- Two joints of each crawler chain must come apart on site with a portable press. This pin is the hinge there.
- Datum: the chain's centre plane.
- The outer links have 22 mm bores from 44.5 to 59 mm on each side, in bosses 50 mm across.
- Between them a bushing of 22.4 mm bore turns on the pin, by up to 34°.
- Worst chain pull: 49 kN, shared by both links.
- It must not work out sideways, in mud and grit.
- Needed: 240 a year.

The pin has to hold in the links yet leave them under a portable press, so the fit comes first. The shank is 22.03 mm, 0.03 mm over the bore. That gives about 113 MPa on each 14 mm seat, or roughly 15 kN to push out of a link at friction 0.14.

So light a fit needs a positive lock. A head, 28 mm across and 4 mm thick, stops the pin on one side. On the other it runs 10 mm past the link, with a 4 mm cross hole for a spring pin. That sits 2 mm off the link's face. 

Shear at 49 kN is 49,000 / (2 x 380) = 64 MPa. Wear is the harder duty, so the pin is turned from 42CrMo4 and its shank is induction hardened to 56 HRC.

The model, in FreeCAD:

```python
"""Master pin. A light press fit, with a head and a spring pin, so that the loop can be opened."""

import FreeCAD as App
import Part
from FreeCAD import Vector

PRESS = 0.06  # a shaft over its hole in a press fit
LINK_OUT = 59
PIN_D = 22
MASTER_HEAD_D = 28
MASTER_HEAD_T = 4
MASTER_TAIL = 10
COTTER_D = 4
CHAMFER = 1

COTTER_X = LINK_OUT + COTTER_D

r = (PIN_D + PRESS / 2) / 2
head_r = MASTER_HEAD_D / 2
bottom = -LINK_OUT - MASTER_HEAD_T
top = LINK_OUT + MASTER_TAIL

# The half section about z
section = Part.makePolygon([
    Vector(0, 0, bottom),
    Vector(head_r - CHAMFER, 0, bottom),
    Vector(head_r, 0, bottom + CHAMFER),
    Vector(head_r, 0, -LINK_OUT),
    Vector(r, 0, -LINK_OUT),
    Vector(r, 0, top - CHAMFER),
    Vector(r - CHAMFER, 0, top),
    Vector(0, 0, top),
    Vector(0, 0, bottom),
])
pin = Part.Face(section).revolve(Vector(0, 0, 0), Vector(0, 0, 1), 360)
pin = pin.cut(Part.makeCylinder(COTTER_D / 2, 2 * PIN_D, Vector(0, -PIN_D, COTTER_X), Vector(0, 1, 0)))

result = pin
Part.show(result)
```
